A full wafer cassette is lifted by two of these, one for each gloved hand. They fold away so that cassettes can stack. Annual need: 2,000.

Datum: the middle of the hinge axis, with the handle folded flat.

- Hinge: on each side a fixed 4 mm pin spans from 33 to 50.5 mm off the middle, between a rib and a wall.
- Below: a floor 5.5 mm under the axis.
- Folded: the ribs are cut away from 33 to 63 mm from the axis, and only there can the grip cross them.
- Above: the next cassette sits 6.5 mm over the axis.
- Swung right over, the handle comes to rest on an edge 32 mm beyond the axis and 6.5 mm above it.

Each handle pulls with 145 N at worst. A hand may also force it against that edge with 100 N. Nothing nearer the hinge than that edge may pry on the pins. Expect rinsing and gloves.

Folded flat, the handle has 12 mm of height between floor and next cassette. A U milled from 10 mm flat bar in 6061-T6 fits, with 0.5 mm under it. It is 100 mm wide, which leaves 0.5 mm beside each wall, and its 9 mm legs stay outside the ribs.

The heels are rounded about the hinge to a radius of 5 mm, so they clear the floor at every angle and never lever on the pins. The bores are 4.2 mm, for free turning.

The grip's back is 56.5 mm from the hinge, inside the gap in the ribs. Four hollows of 14 mm radius, 21 mm apart, seat the fingers and thin the grip to 8.5 mm. Taken as a beam between the legs, it sees 145 × 91 / 4 = 3,300 N·mm on about 113 mm³, its edges being rounded, or 29 MPa.

Forced against the edge, the pins see about 75 N, less than in lifting.

Left sharp, the grip's long edges can cut into gloves and fingers at 145 N. They are rounded to 1.5 mm, hollows and back alike, and the rounding runs on along the legs and about the heels. It costs the grip 7 of the 120 mm³ that it would have with square edges, and adds 2 MPa.

CAD program (FreeCAD, mm):

```python
"""Handle. Lies flat, the hinge along x through the origin, the grip toward +y."""

import math

import FreeCAD as App
import Part
from FreeCAD import Vector

HANDLE_W, HANDLE_T, HANDLE_LEG, HANDLE_R = 100, 10, 9, 10
HANDLE_REACH, HEEL = 56.5, HANDLE_T / 2  # from the hinge to the grip's back, and to the legs' ends
GRIP_W, GRIP_CORNER_R = 8.5, 5
FINGERS, FINGER_PITCH, FINGER_R, CREST_R = 4, 21, 14, 6
HINGE_BORE = 4.2
EDGE_R = 1.5


def line(a, b):
    return Part.LineSegment(a, b).toShape()


def arc(a, b, c):
    return Part.Arc(a, b, c).toShape()


def handle_outline():
    """The handle from the hinge line to the grip's back, without the heels."""
    side, inner = HANDLE_W / 2, HANDLE_W / 2 - HANDLE_LEG
    finger_y = HANDLE_REACH - GRIP_W - FINGER_R
    fingers = [(i - (FINGERS - 1) / 2) * FINGER_PITCH for i in range(FINGERS)]

    # Corners: each arc touches a leg's inner side and the outermost finger's arc
    corner_x = inner - GRIP_CORNER_R
    dx = corner_x - fingers[-1]
    dy = math.sqrt((FINGER_R - GRIP_CORNER_R) ** 2 - dx**2)
    corner_y = finger_y + dy
    angle = math.atan2(dy, dx)
    mid_x = corner_x + GRIP_CORNER_R * math.cos(angle / 2)
    mid_y = corner_y + GRIP_CORNER_R * math.sin(angle / 2)
    end_x = corner_x + GRIP_CORNER_R * math.cos(angle)
    end_y = corner_y + GRIP_CORNER_R * math.sin(angle)

    # Crests: each arc touches the fingers on both sides of it
    rise = math.sqrt((FINGER_R + CREST_R) ** 2 - (FINGER_PITCH / 2) ** 2)
    share = FINGER_R / (FINGER_R + CREST_R)
    crest_dx, crest_y = FINGER_PITCH / 2 * share, finger_y + rise * share

    edges = [
        line(Vector(-side, 0, 0), Vector(-inner, 0, 0)),
        line(Vector(-inner, 0, 0), Vector(-inner, corner_y, 0)),
        arc(Vector(-inner, corner_y, 0), Vector(-mid_x, mid_y, 0), Vector(-end_x, end_y, 0)),
    ]
    start = Vector(-end_x, end_y, 0)
    for x in fingers[:-1]:
        end = Vector(x + crest_dx, crest_y, 0)
        following = Vector(x + FINGER_PITCH - crest_dx, crest_y, 0)
        edges.append(arc(start, Vector(x, finger_y + FINGER_R, 0), end))
        edges.append(arc(end, Vector(x + FINGER_PITCH / 2, finger_y + rise - CREST_R, 0), following))
        start = following

    back_x, back_y = side - HANDLE_R, HANDLE_REACH - HANDLE_R
    diagonal = HANDLE_R * math.sqrt(0.5)
    edges += [
        arc(start, Vector(fingers[-1], finger_y + FINGER_R, 0), Vector(end_x, end_y, 0)),
        arc(Vector(end_x, end_y, 0), Vector(mid_x, mid_y, 0), Vector(inner, corner_y, 0)),
        line(Vector(inner, corner_y, 0), Vector(inner, 0, 0)),
        line(Vector(inner, 0, 0), Vector(side, 0, 0)),
        line(Vector(side, 0, 0), Vector(side, back_y, 0)),
        arc(
            Vector(side, back_y, 0),
            Vector(back_x + diagonal, back_y + diagonal, 0),
            Vector(back_x, HANDLE_REACH, 0),
        ),
        line(Vector(back_x, HANDLE_REACH, 0), Vector(-back_x, HANDLE_REACH, 0)),
        arc(
            Vector(-back_x, HANDLE_REACH, 0),
            Vector(-back_x - diagonal, back_y + diagonal, 0),
            Vector(-side, back_y, 0),
        ),
        line(Vector(-side, back_y, 0), Vector(-side, 0, 0)),
    ]
    return Part.Face(Part.Wire(edges))


def heel(x):
    """A half-round leg end, from x toward +x."""
    low, high = Vector(x, 0, -HEEL), Vector(x, 0, HEEL)
    profile = Part.Wire([arc(low, Vector(x, -HEEL, 0), high), line(high, low)])
    return Part.Face(profile).extrude(Vector(HANDLE_LEG, 0, 0))


handle = handle_outline().translated(Vector(0, 0, -HANDLE_T / 2)).extrude(Vector(0, 0, HANDLE_T))
# The heels are round, so that nothing pries on the pins
handle = handle.multiFuse([heel(-HANDLE_W / 2), heel(HANDLE_W / 2 - HANDLE_LEG)]).removeSplitter()
# Sharp edges can cut into gloves and fingers; the rounding runs on about the heels
long_edges = [
    edge
    for edge in handle.Edges
    if abs(edge.CenterOfMass.z) > HANDLE_T / 2 - 0.1 and edge.CenterOfMass.y > 0.1
]
handle = handle.makeFillet(EDGE_R, long_edges)
handle = handle.cut(Part.makeCylinder(HINGE_BORE / 2, 2 * HANDLE_W, Vector(-HANDLE_W, 0, 0), Vector(1, 0, 0)))

result = handle
Part.show(result)
```
